Half a turn of a knob locks the door of a tabletop steriliser. The crank carries this turn from the knob to a pin that drives the bolt. Datum: the shaft's axis and the rear face of its flanged bush; "ahead" is towards the knob.

- Bush: 12 mm bore, 20 mm flange, 7 mm long.
- Ahead of the bush come a wave washer and a shim, up to 8.8 mm, then a standard circlip for a 12 mm shaft. Together they take out end play and give friction.
- Knob: 12 mm bore that ends 43 mm ahead; a 4 mm cross pin at 36 mm, parallel to the crank's arm.
- Drive pin: 6 mm hardened dowel, 12.5 mm off the axis, pointing to the rear.
- Torque: 4 N m at worst.
- Behind the bush, the bolt's yoke begins at 6 mm, and the bolt's shoulder comes within 20 mm of the axis.
- 2,000 are needed a year.

Shaft and disc are one piece of C45, turned in a single chucking. The disc's face, which runs on the bush's flange, is then square to the shaft, and there is no joint to work loose.

The disc is 38 mm across. That puts 3.5 mm of steel outside the dowel's hole and still clears the bolt's shoulder by 1 mm. It is 5.5 mm thick, which leaves 0.5 mm to the yoke. The dowel's hole is 5.97 mm, for a press fit.

The shaft measures 11.95 mm and ends 42.5 mm ahead of the bush's face, just short of the bottom of the knob's bore. A groove of 11.5 × 1.1 mm takes the circlip. The 4 mm cross hole is the weakest section: 4,000 / 240 = 17 MPa in torsion, which is low for this steel. Both pin holes are drilled in one jig, so that the knob's grip stands true to the crank. Zinc plating keeps off rust.

The model, in CadQuery:

```python
"""Crank. z runs along the shaft's axis towards the knob, from the disc's rear face; the bush's rear face, the brief's datum, is at z = 5.5."""

import cadquery as cq

SKIN = 1
LINER_Y = -20
BAR_Y = (-67, LINER_Y - SKIN)
KNOB_Y = -78
KNOB_PIN_Z = 24
THROW, CRANK_D, CRANK_T, SHAFT_D, SHAFT_L, CRANK_PIN = 12.5, 38, 5.5, 12, 48, 6
CRANK_Y = BAR_Y[0] + 1 + CRANK_T
BRIDGE_T = 6
WAVE_H, SHIM_T = 0.8, 1  # the shim is picked to leave the wave washer at its working height

CRANK_GROOVE = (11.5, CRANK_T + 1 + BRIDGE_T + WAVE_H + SHIM_T, 1.1)  # DIN 471 12 x 1
CRANK_CROSS = CRANK_Y - KNOB_Y + KNOB_PIN_Z

r, (d, start, width) = SHAFT_D / 2 - 0.025, CRANK_GROOVE
crank = (
    cq.Workplane("XZ")
    .polyline([
        (0, 0), (CRANK_D / 2, 0), (CRANK_D / 2, CRANK_T), (r, CRANK_T),
        (r, start), (d / 2, start), (d / 2, start + width), (r, start + width),
        (r, SHAFT_L - 0.8), (r - 0.8, SHAFT_L), (0, SHAFT_L),
    ])
    .close()
    .revolve(360, (0, 0, 0), (0, 1, 0))
)
pin_hole = cq.Workplane("XY", origin=(-THROW, 0, 0)).circle((CRANK_PIN - 0.03) / 2).extrude(CRANK_T)
cross_hole = cq.Workplane("YZ", origin=(0, 0, CRANK_CROSS)).circle(4 / 2).extrude(SHAFT_D, both=True)

result = crank.cut(pin_hole).cut(cross_hole)
```
